Design the corner supports for the innermost air duct of a transformer coil. The first turn of a foil winding is drawn tight round them.

- The coil is wound on a tube of 100 x 132 mm outside, with 5 mm corners, 420 mm high.
- The foil, 0.55 mm thick, lies directly on the tube's two sides. At front and rear it must stand 10 mm off, to leave a duct for rising air. Another spacer holds it at the middle of each of these faces.
- A support stands in each of the four corners. The foil's pull must not drag it toward the middle of the duct, and the foil must not crease.
- A short circuit presses the foil inward with an estimated 0.46 MPa.
- The supports touch live foil, at up to 190 °C.
- Four a coil and three coils a unit come to 24,000 a year; one shape should suit all corners.

No round or square bar would stay on the tube's corner, so this stick has a profile of its own in pultruded GRP, sawn to 420 mm. The yearly length is 24,000 x 0.42 = 10,000 m, which justifies a die. GRP insulates and, with a suitable resin, stands 190 °C.

- **Hook:** the section follows the tube's rounded corner until it is 2 mm below the front or rear face. The foil pulls the stick toward the middle of the duct, and the hook holds it back.
- **Outer corner:** a 5 mm radius, nine times the foil's thickness, turns the foil without a crease. The outer side is flush with the tube's, so the foil runs straight on.
- **Slope:** from a 1 mm flat at the crest, the duct side slopes down to an edge 1 mm high. The foot is broad and the duct stays open above it.

In a short circuit the stick supports about 28 mm of foil: 0.46 x 28 = 13 N for each millimetre of length, carried in compression. Turned end for end, it fits the opposite hand.

The model, in build123d:

```python
"""Corner stick. Hooks over a corner of the former and gives the foil's first turn its radius. It is drawn at the right rear corner, and turned over for the left."""

from build123d import *

LEG_W, STACK = 90, 116  # the section of legs and yokes
LAYER_TURNS = (32, 32, 32, 30)  # HV, with a duct after the second layer
TURN_PITCH = 12
LEG_LINER_T = 2
FORMER_T = 2
COIL_PLAY = 1  # a side, so that a coil drops over its lined leg
DUCT = 10
STICK_W = 8
CORNER_HOOK, CORNER_LAND = 2, 1  # the inner duct's corner sticks: how far they reach round the former, and the flat on their crest
WEDGE_T = 6
LAYER_PITCHES = [turns + 1 for turns in LAYER_TURNS]  # a helix takes one pitch more than its turns
WINDING_H, PACKING_H = LAYER_PITCHES[0] * TURN_PITCH, TURN_PITCH
COIL_H = WINDING_H + 2 * PACKING_H
FORMER_IN = Vector(LEG_W / 2 + LEG_LINER_T + COIL_PLAY, STACK / 2 + WEDGE_T)
FORMER_OUT = FORMER_IN + (FORMER_T, FORMER_T)
LV_IN = FORMER_OUT + (0, DUCT)


def oval(half):
    """One surface of a coil: flat over the leg's width, with round corners."""
    with BuildSketch() as outline:
        RectangleRounded(2 * half.X, 2 * half.Y, half.X - LEG_W / 2)
    return outline.sketch


x, side, floor, crest = LEG_W / 2, FORMER_OUT.X, FORMER_OUT.Y, LV_IN.Y
with BuildPart() as stick:
    with BuildSketch() as section:
        Polygon((x - STICK_W, floor - CORNER_HOOK), (side, floor - CORNER_HOOK), (side, crest), (x - CORNER_LAND, crest), (x - STICK_W, floor + CORNER_LAND), align=None)
        fillet(section.vertices().group_by(Axis.Y)[-1].sort_by(Axis.X)[-1], side - x)
        add(oval(FORMER_OUT), mode=Mode.SUBTRACT)
    extrude(amount=COIL_H / 2, both=True)

result = stick.part
```
